In a vacuum coater, the specimen stage rides on a plastic stem. This post guides the stem and holds it at the chosen height. Heights are from the top of the chamber's baseplate.

- Baseplate: M18 × 1 thread, 9 mm deep, then a 17 mm bore down to -15 mm. An O-ring lies directly below in a 14.9 mm gland, and the post must keep it there.
- Stem: 10.92 mm across, slides 35 mm.
- Lowest setting: the stage lands on the post at +27 mm, through its own 3 mm PEEK stop ring, which keeps its live metal off the post.
- An M4 screw with a dog point runs in the stem's keyway and stops it turning. At the lowest setting the keyway reaches 37 mm below the dog's axis, and it must not reach the O-ring.
- An M4 set screw locks the height against 9.5 N of air pressure under the stem.
- The post is at earth; the stage carries up to 3 kV.
- Neighbours on the plate begin 24 mm from the axis.
- Make 100 a year.

A sliding stem needs a long, straight guide. The 11 mm bore runs through the whole post, 41.9 mm from top to nose. With 0.08 mm of play, the stem can lean by only 0.08 / 41.9, about 0.1°.

I turn it from 25 mm hexagon bar in 6061. The flats take a spanner and give both screws a square seat, and the corners stay 14.4 mm from the axis. Thread, bore and the shoulder that seats on the plate are cut in one chucking, so the stem stands square to the plate. The post is black anodised, with the thread masked because the coat insulates and the post must be earthed.

The top at 27 mm is the stage's lower stop. The guide screw sits at 23 mm: the keyway then ends 14 mm below the plate's top, 1 mm above the O-ring's gland. The lock screw enters the opposite flat at 11 mm and so bears on plain stem. Each has 7 mm of wall for its thread.

Below the thread, a 16.2 mm nose ends 0.1 mm above the gland and covers it, which keeps the O-ring in.

CAD program (CadQuery, mm):

```python
"""Post."""

import math

import cadquery as cq

POST_M = 18
POST_NOSE = 16.2
POST_TAP = 9
POST_SINK = 15
POST_AF = 25
POST_H = 27
POST_BORE = 11
LOCK_Z = 11
GUIDE_Z = 23


def rod(d, z0, z1):
    return cq.Workplane("XY", origin=(0, 0, z0)).circle(d / 2).extrude(z1 - z0)


cone = (
    cq.Workplane("XZ")
    .polyline([(0, 0), (POST_AF / 2 + POST_H - 0.5, 0), (POST_AF / 2 - 0.5, POST_H), (0, POST_H)])
    .close()
    .revolve(360, (0, 0), (0, 1))
)

post = (
    cq.Workplane("XY")
    .polygon(6, POST_AF / math.cos(math.pi / 6))
    .extrude(POST_H)
    .intersect(cone)
    .union(rod(POST_NOSE, 0.1 - POST_SINK, 0))  # its nose keeps the O-ring in the gland
    .union(rod(POST_M, 1.5 - POST_TAP, -2).faces("<Z").edges().chamfer(0.6))
    .cut(rod(POST_BORE, -POST_SINK, POST_H))
    .cut(cq.Workplane("XZ", origin=(0, 0, LOCK_Z)).circle(2).extrude(POST_AF))
    .cut(cq.Workplane("XZ", origin=(0, 0, GUIDE_Z)).circle(2).extrude(-POST_AF))
)

result = post
```
